Two circuit boards in a crawler's sealed box need a common carrier, 40 a year. From the centre of the cable opening in the box's floor (62 × 124 mm, which must stay free), one board of 100 × 144 mm is centred 86 mm to the rear and one of 94 × 144 mm 83 mm to the front. Each has 3.2 mm holes 5 mm in from its corners and one in its centre, and its underside lies 8 mm above the floor. M5 threads in the chassis below lie at (±47, ±57) and (137, ±22) and also hold the box down; the room ends 141.5 mm to the front, 143.8 to the rear and 79.8 to each side, and a caught fall jerks everything with about 11 g.

With the carrier flat on the floor, the box itself gives the stiffness, and thin sheet is enough. I laser-cut it from 1.52 mm 5052, with no bends.

The sheet is 276 × 150 mm with 6 mm corners, and ends 0.8 mm inside the room at the rear. Its middle is cut out to match the cable opening.

Ten 4.2 mm holes take clinched M3 standoffs. They put both boards at 8 mm and need no nuts below, where there is no room for them. The boards' centres are held too, so they flex less in a jerk.

Six 5.5 mm holes let the box's own screws clamp tray and box together. Their heads rise about 4.3 mm above the floor and stay under the boards. Four windows of 62 × 52 mm take out some 50 g and leave a frame round every standoff.

The model, in build123d:

```python
"""Board tray."""

from build123d import *

BODY_FRONT = -148
BODY_REAR = 156
BODY_L, BODY_MID = BODY_REAR - BODY_FRONT, (BODY_REAR + BODY_FRONT) / 2
WELL_X = 31
WELL_Y = 62
BOX_SCREWS = [(x, s * y) for x, y in ((-47, 57), (47, 57), (137, 22)) for s in (-1, 1)]
TRAY_T = 1.52
BOARD_W, DRIVE_BOARD_L, DRIVE_BOARD_X, SENSOR_BOARD_L, SENSOR_BOARD_X = 144, 100, 86, 94, -83


def rounded(length, width, r, x=0):
    with BuildSketch() as sketch:
        with Locations((x, 0)):
            RectangleRounded(length, width, r)
    return sketch.sketch


def well(gap):
    return rounded(2 * (WELL_X + gap), 2 * (WELL_Y + gap), 10 + gap)


def board_holes(length):
    return [(a * (length / 2 - 5), b * (BOARD_W / 2 - 5)) for a in (-1, 1) for b in (-1, 1)] + [(0, 0)]


STANDOFFS = [(middle + x, y) for middle, length in ((DRIVE_BOARD_X, DRIVE_BOARD_L), (SENSOR_BOARD_X, SENSOR_BOARD_L)) for x, y in board_holes(length)]

with BuildPart() as tray:
    with BuildSketch():
        add(rounded(BODY_L - 28, BOARD_W + 6, 6, BODY_MID + 1))
        add(well(0), mode=Mode.SUBTRACT)
        with Locations(*[(x, s * 35) for x in (DRIVE_BOARD_X + 3, SENSOR_BOARD_X - 3) for s in (-1, 1)]):
            RectangleRounded(62, 52, 8, mode=Mode.SUBTRACT)
        with Locations(*BOX_SCREWS):
            Circle(5.5 / 2, mode=Mode.SUBTRACT)
        with Locations(*STANDOFFS):
            Circle(4.2 / 2, mode=Mode.SUBTRACT)
    extrude(amount=TRAY_T)

result = tray.part
```
